Each of four microphones in a talking robot's head needs a soft acoustic seal between the outer shell and its circuit board, so that it hears the room and not the loudspeaker through the inside of the head. From the sealing face, a mesh membrane Ø5 on the board, the end of the shell's spigot stands 1.25 mm away on the same axis; the spigot is Ø3.6 with a sound hole of Ø1.2. The seal must stay on the spigot, upside down, while the board is fitted; it works in warm indoor air of about 55 °C, and 40,000 are needed a year.

Silicone keeps its spring in warm air and stretches enough to hold itself in place, so this is a small compression-moulded ring with a cup on top.

The cup's bore is 3.3 mm and stretches 9% over the 3.6 mm spigot, which holds the boot during assembly without glue. Its floor is 1.55 mm thick in a 1.25 mm gap. The board's screws therefore squeeze it by 0.3 mm, about a fifth, and take up small errors in height.

The sound bore is 1.4 mm, slightly wider than the spigot's hole, so a small offset does not narrow the path. The outside is 5.4 mm, which leaves 1.8 mm of sealing width on the membrane and a cup wall of about 1 mm. The mould parts at the sealing face, and the rest is plain steps.

The part in CadQuery (millimetres):

```python
"""Microphone boot."""

import cadquery as cq

MIC_HOLE = 1.2
MIC_SEAT_Z = 112
MIC_BOARD_Z = 110.5
MEMBRANE_T = 0.25
BOOT_Z, BOOT_D, BOOT_BORE, BOOT_CUP, BOOT_SQUEEZE = MIC_BOARD_Z + MEMBRANE_T, 5.4, 3.3, 0.8, 0.3  # its cup is stretched over the spigot

seat, top = MIC_SEAT_Z - BOOT_Z + BOOT_SQUEEZE, MIC_SEAT_Z - BOOT_Z + BOOT_CUP  # squeezed between membrane and spigot

result = (
    cq.Workplane("XY")
    .circle(BOOT_D / 2)
    .circle(MIC_HOLE / 2 + 0.1)
    .extrude(top)
    .cut(cq.Workplane("XY").workplane(offset=seat).circle(BOOT_BORE / 2).extrude(top - seat))
)
```
